Design a bench-mounted robot arm's foot; heights count from its mounting face, angles from the cable. Below are four M8 screws with 13 mm heads on a 132 mm circle from 45°, and two 6 mm dowels on it at 90° and 270°, 5 mm proud; above, the first joint's 106 mm flange, 105.1 mm at its end with an O-ring at 27.5 mm, enters down to 26 mm and takes 24 radial countersunk M3 screws at 31 mm from 7.5° and a 3 mm pin at 0°, 33.5 mm, while a 114.8 mm seal ring seats from 27 to 34.8 mm and the turning housing has a 112 mm recess up to 37 mm. An 8.5 mm cable enters at 8 mm through a 12 mm bushing, under a 24 × 7 mm saddle (M3, 17 mm apart), and its cores loop 70 mm wide; 217 N m of twist and tipping, splashes, two M4 earth screws, 1,000 a year.

Nearly every seat here is round, so the foot is turned from 6061-T6 bar, then milled, drilled and anodised. The oxide insulates, so both earth threads and a 10 mm circle round each are masked and stay bare.

A 148 × 16 mm flange carries the M8 screws. Their spot faces are 13.8 mm wide, which takes the heads and just misses the 118 mm neck, and they open outward.

One dowel hole is round, 6.1 mm. The other is a slot, 8 mm long toward the centre, so an error in dowel spacing can't jam the foot.

The socket's bore narrows from 106 to 105.2 mm on a 30° ramp below the screws. The O-ring thus passes the pin's slot and the screw holes unsqueezed. Each of the 24 screws takes 217 / (0.053 × 24) = 171 N of the twist.

An 80 mm well over a 3 mm floor holds the loop of cores. A milled shelf at 8 mm, half the cable's bore showing in it, makes the bed on which the saddle clamps the jacket.

The part in FreeCAD (millimetres):

```python
"""Foot."""

import math

import FreeCAD as App
import Part
from FreeCAD import Vector

SHOULDER_HEIGHT = 96
PITCH = {2: 0.4, 2.5: 0.45, 3: 0.5, 4: 0.7, 5: 0.8, 6: 1.0, 8: 1.25}
CLEARANCE = {2.5: 2.9, 3: 3.4, 4: 4.5, 5: 5.5, 6: 6.6, 8: 9}
LEAD_IN = 0.5
LIP_BACK, LIP_FRONT, NOSE = 4, 3.8, 5.5
REBATE, NOSE_STEP, SOCKET_WALL, THROAT_WALL = 1.6, 3.4, 6, 7.5
SOCKET_DEPTH = 5
RING_SCREW = 3
RING_HEAD = 6.7
RING_SINK = 0.15
SINK_RUN_OUT = 1
RING_DEBURR = 3.9
KEY_SLOT = 3.05
KEY_FLOOR = 0.7
SEAL_STEP = 0.4
SEAL_RAMP = (-2.1, -2.8)

SHOULDER_R, SHOULDER_OUT, SHOULDER_RING_SCREWS = 59, 65, 24
SOCKET_R = SHOULDER_R - SOCKET_WALL
SOCKET_SEAL_R = SOCKET_R - SEAL_STEP

FOOT_R, FOOT_RIM, FOOT_NECK_FILLET = 74, 16, 2
FOOT_CIRCLE_R, FOOT_SCREW, FOOT_SEAT, FOOT_SEAT_WIDTH = 66, 8, 10, 13.8
FOOT_FLOOR = 3
FOOT_WELL_R = 40
FOOT_DOWEL, FOOT_DOWEL_HOLE, FOOT_DOWEL_DEPTH, FOOT_DOWEL_SLOT, FOOT_DOWEL_LEAD = 6, 6.1, 7, 8, 1
EARTH_R = 45.5
EARTH_ANGLES = (112.5, 45)
EARTH_SCREW = 4
EARTH_DEPTHS = (9, 11)
BUSHING_HEIGHT = 8
BUSHING_HOLE = 12
BUSHING_DEPTH = 10
CABLE_HOLE = 8.7
GRIP_AT = 44
GRIP_POCKET = (48.5, 27, 4.5)
GRIP_SCREW, GRIP_SCREW_PITCH, GRIP_DEPTHS = 3, 17, (5.3, 6.2)
FOOT_SCREW_PLANE = SHOULDER_HEIGHT - SHOULDER_OUT


def section(*corners):
    """Half section of a round piece: (r, z) corners; a third number chamfers the corner or, if negative, rounds it.

    Rounded corners are square ones, and the last corner is left sharp.
    """
    points = [Vector(corner[0], 0, corner[1]) for corner in corners]
    edges = []
    last = points[-1]
    for k, corner in enumerate(corners):
        point = points[k]
        size = corner[2] if len(corner) == 3 else 0
        back = (points[k - 1] - point).normalize() * abs(size)
        ahead = (points[(k + 1) % len(points)] - point).normalize() * abs(size)
        edges.append(Part.LineSegment(last, point + back).toShape())
        last = point + ahead
        if size > 0:
            edges.append(Part.LineSegment(point + back, last).toShape())
        elif size < 0:
            middle = point + (back + ahead) * (1 - math.sqrt(0.5))
            edges.append(Part.Arc(point + back, middle, last).toShape())
    return Part.Face(Part.Wire(edges))


def pos(x, y, z):
    return App.Placement(Vector(x, y, z), App.Rotation())


def turn(angle):
    return App.Placement(Vector(0, 0, 0), App.Rotation(Vector(0, 0, 1), angle))


def put(shape, places):
    return [shape.transformed(place.toMatrix()) for place in places]


def circle_of(radius, count, z, start=0.0):
    """Places on a bolt circle; their Z points out of the face."""
    return [turn(start + 360 * k / count) * pos(radius, 0, z) for k in range(count)]


def radial(radius, angle, z):
    return turn(angle) * App.Placement(Vector(radius, 0, z), App.Rotation(Vector(0, 1, 0), 90))


def screw_ring(radius, z):
    return [radial(radius, 360 * (k + 0.5) / SHOULDER_RING_SCREWS, z) for k in range(SHOULDER_RING_SCREWS)]


def holes(at, diameter, depth):
    return put(Part.makeCylinder(diameter / 2, depth, Vector(0, 0, -depth)), at)


def tapped_holes(at, thread, depth, drilled):
    return holes(at, thread, depth) + holes(at, thread - PITCH[thread], drilled)


def slot(start, end, width, height):
    """Upright slot along X; its ends are rounded about start and end."""
    r = width / 2
    outline = [
        Part.LineSegment(Vector(start, -r, 0), Vector(end, -r, 0)),
        Part.Arc(Vector(end, -r, 0), Vector(end + r, 0, 0), Vector(end, r, 0)),
        Part.LineSegment(Vector(end, r, 0), Vector(start, r, 0)),
        Part.Arc(Vector(start, r, 0), Vector(start - r, 0, 0), Vector(start, -r, 0)),
    ]
    return Part.Face(Part.Wire([curve.toShape() for curve in outline])).extrude(Vector(0, 0, height))


def lip_corners(level):
    """The socket's lip, from the foot of its rebate over the nose to the floor of its bore."""
    rebate, nose = SHOULDER_R - REBATE, SHOULDER_R - NOSE_STEP
    corners = [(rebate, -LIP_BACK), (rebate, LIP_FRONT), (nose, LIP_FRONT), (nose, NOSE), (SOCKET_R, NOSE, LEAD_IN),
               (SOCKET_R, SEAL_RAMP[0]), (SOCKET_SEAL_R, SEAL_RAMP[1]), (SOCKET_SEAL_R, -SOCKET_DEPTH)]
    return [(r, level + z, *rest) for r, z, *rest in corners]


def countersunk_ring(body, level):
    """The lip's screw holes, deburred in the bore, and the slot for the flange's pin."""
    key = Part.makeBox(2 * SOCKET_WALL, KEY_SLOT, NOSE,
                       Vector(SOCKET_R - SOCKET_WALL, -KEY_SLOT / 2, level + KEY_FLOOR))
    body = body.cut(key)
    sink_r = RING_HEAD / 2 + RING_SINK + SINK_RUN_OUT
    places = screw_ring(SHOULDER_R - REBATE + SINK_RUN_OUT, level)
    body = body.cut(holes(places, CLEARANCE[RING_SCREW], SOCKET_WALL))
    sink = Part.makeCone(1, sink_r, sink_r - 1, Vector(0, 0, 1 - sink_r))
    body = body.cut(put(sink, places))
    deburr_r = RING_DEBURR / 2 + 0.1
    deburr = Part.makeCone(deburr_r, 1, deburr_r - 1)
    return body.cut(put(deburr, screw_ring(SOCKET_R - 0.1, level)))


BUSHING_PLACE = radial(FOOT_R, 0, BUSHING_HEIGHT)
EARTH_PLACES = [circle_of(EARTH_R, 1, FOOT_RIM, angle)[0] for angle in EARTH_ANGLES]  # protective earth, and the cable's screen


def foot_screws(z):
    return circle_of(FOOT_CIRCLE_R, 4, z, 45)


def foot_dowels(z):
    return circle_of(FOOT_CIRCLE_R, 2, z, 90)


def grip_screws(z):
    return [pos(GRIP_AT, side * GRIP_SCREW_PITCH / 2, z) for side in (1, -1)]


def foot_section():
    level = FOOT_SCREW_PLANE
    room_r = SHOULDER_R - THROAT_WALL
    return section((0, 0), (FOOT_R, 0, LEAD_IN), (FOOT_R, FOOT_RIM, LEAD_IN), (SHOULDER_R, FOOT_RIM, -FOOT_NECK_FILLET),
                   (SHOULDER_R, level - LIP_BACK), *lip_corners(level), (room_r, level - SOCKET_DEPTH), (room_r, FOOT_RIM),
                   (FOOT_WELL_R, FOOT_RIM, LEAD_IN), (FOOT_WELL_R, FOOT_FLOOR), (0, FOOT_FLOOR))


def make_foot():
    foot = foot_section().revolve(Vector(0, 0, 0), Vector(0, 0, 1), 360)
    seat = slot(0, 2 * FOOT_SEAT_WIDTH, FOOT_SEAT_WIDTH, FOOT_RIM)
    foot = foot.cut(put(seat, foot_screws(FOOT_SEAT)))
    foot = foot.cut(holes(foot_screws(FOOT_SEAT), CLEARANCE[FOOT_SCREW], FOOT_SEAT))

    round_hole, slot_place = foot_dowels(0)
    run = FOOT_DOWEL_SLOT - FOOT_DOWEL_HOLE
    dowels = put(Part.makeCylinder(FOOT_DOWEL_HOLE / 2, FOOT_DOWEL_DEPTH), [round_hole])
    dowels += put(slot(-run / 2, run / 2, FOOT_DOWEL_HOLE, FOOT_DOWEL_DEPTH), [slot_place])
    foot = foot.cut(dowels).removeSplitter()
    mouths = [e for e in foot.Edges
              if abs(e.CenterOfMass.z) < 1e-4
              and abs(e.CenterOfMass.x) < FOOT_DOWEL
              and abs(e.CenterOfMass.y) > FOOT_WELL_R]
    foot = foot.makeChamfer(FOOT_DOWEL_LEAD, mouths)

    foot = foot.cut(holes([BUSHING_PLACE * pos(0, 0, 1)], BUSHING_HOLE, BUSHING_DEPTH + 1))
    foot = foot.cut(holes([BUSHING_PLACE], CABLE_HOLE, FOOT_R - FOOT_WELL_R + 1))

    pocket_end, pocket_width, pocket_corner = GRIP_POCKET
    pocket = Part.makeBox(pocket_width, pocket_width, FOOT_RIM - BUSHING_HEIGHT,
                          Vector(pocket_end - pocket_width, -pocket_width / 2, BUSHING_HEIGHT))
    pocket = pocket.makeFillet(pocket_corner, [e for e in pocket.Edges if e.BoundBox.ZLength > 1])
    foot = foot.cut(pocket)

    foot = foot.cut(tapped_holes(grip_screws(BUSHING_HEIGHT), GRIP_SCREW, *GRIP_DEPTHS))
    foot = foot.cut(tapped_holes(EARTH_PLACES, EARTH_SCREW, *EARTH_DEPTHS))
    return countersunk_ring(foot, FOOT_SCREW_PLANE).removeSplitter()


result = make_foot()
Part.show(result)
```
